Each of a breaker's three poles has an upper and a lower copper bar through its housing's rear wall; one design shall serve for both. It carries 3200 A continuously and 85 kA for 1 s. We need 12,000 a year.

All depths are from the wall's inner face.
- Wall: 10 mm thick, opening 66.8 x 30.8 mm, with 6.6 mm holes 41 mm to either side of its middle.
- In front, 18 mm forward: a flat face for a row of contacts or braids 82 mm wide, in a chamber 100 mm wide. Contacts press on it with 0.7 kN.
- Behind: a current sensor with a 67 x 31 mm window, from 18 to 32 mm.
- Then a sprung cluster grips a blade 20 mm thick on a line at 41 mm, and pivots there on an M6 screw at each edge. Its fingers begin at 34.5 mm, its side plates are 66.2 mm apart, and it drags with 0.2 kN.

At 3200 A the section decides, so the bar is ETP copper. It is sawn from 96 x 30 mm flat bar and milled, and 6 µm of silver keeps its joints from oxidising.

The head keeps the bar's full 96 mm. That covers the 82 mm row of contacts and leaves a 15 mm shoulder on each side, which bears on the wall and takes an M6 thread 12 mm deep. The contacts' 0.7 kN thus goes into the wall and not into the screws.

The shank is 66 x 30 mm and nearly fills wall and sensor: 3200 / 1980 = 1.6 A/mm². Only behind the sensor, at 32.5 mm, is it milled down to the 20 mm blade: 3200 / (66 x 20) = 2.4 A/mm². The blade ends 9 mm behind the grip line. Each edge is tapped M6, 10 mm deep, for the cluster's pivots.

The bar is the same above and below its middle, so it fits both places.

The model, in OpenSCAD:

```openscad
/* Conductor. y runs to the rear, and the wall's inner face is at y = 218; x and z start from the bar's middle. */

$fn = 96;

eps = 0.01;
SIDES = [-1, 1];
BAR_T = 30;
BLADE_T = 20;
TAIL_Y = 250.5;
POCKET_Y = [116, 218];
CONDUCTOR_Y = [200, 268];
CONDUCTOR_HEAD = 96;
CONDUCTOR_WIDE = 66;
CONDUCTOR_SCREW_X = 41;
CLUSTER_Y = 276.5;
DOME_Y = 17.5;
CLUSTER_PIVOT = [-DOME_Y, 0];

front = CONDUCTOR_Y[0];
back = CONDUCTOR_Y[1];
head = CONDUCTOR_HEAD / 2;
shank = CONDUCTOR_WIDE / 2;
seat = POCKET_Y[1];

module conductor() {
    difference() {
        linear_extrude(BAR_T, center = true)
            polygon([
                [-head, front], [head, front], [head, seat], [shank, seat],
                [shank, back], [-shank, back], [-shank, seat], [-head, seat]
            ]);

        for (s = SIDES)
            translate([s * CONDUCTOR_SCREW_X, seat + eps, 0])
                rotate([90, 0, 0])
                    cylinder(h = 12 + eps, d = 6);

        for (turn = [0, 180])
            rotate([0, turn, 0])
                translate([-shank - eps, TAIL_Y, BLADE_T / 2])
                    cube([2 * (shank + eps), back - TAIL_Y + eps, (BAR_T - BLADE_T) / 2 + eps]);

        for (s = SIDES)
            translate([s * (shank - 10), CLUSTER_Y + CLUSTER_PIVOT[0], 0])
                rotate([0, s * 90, 0])
                    cylinder(h = 10 + eps, d = 6);
    }
}

conductor();
```
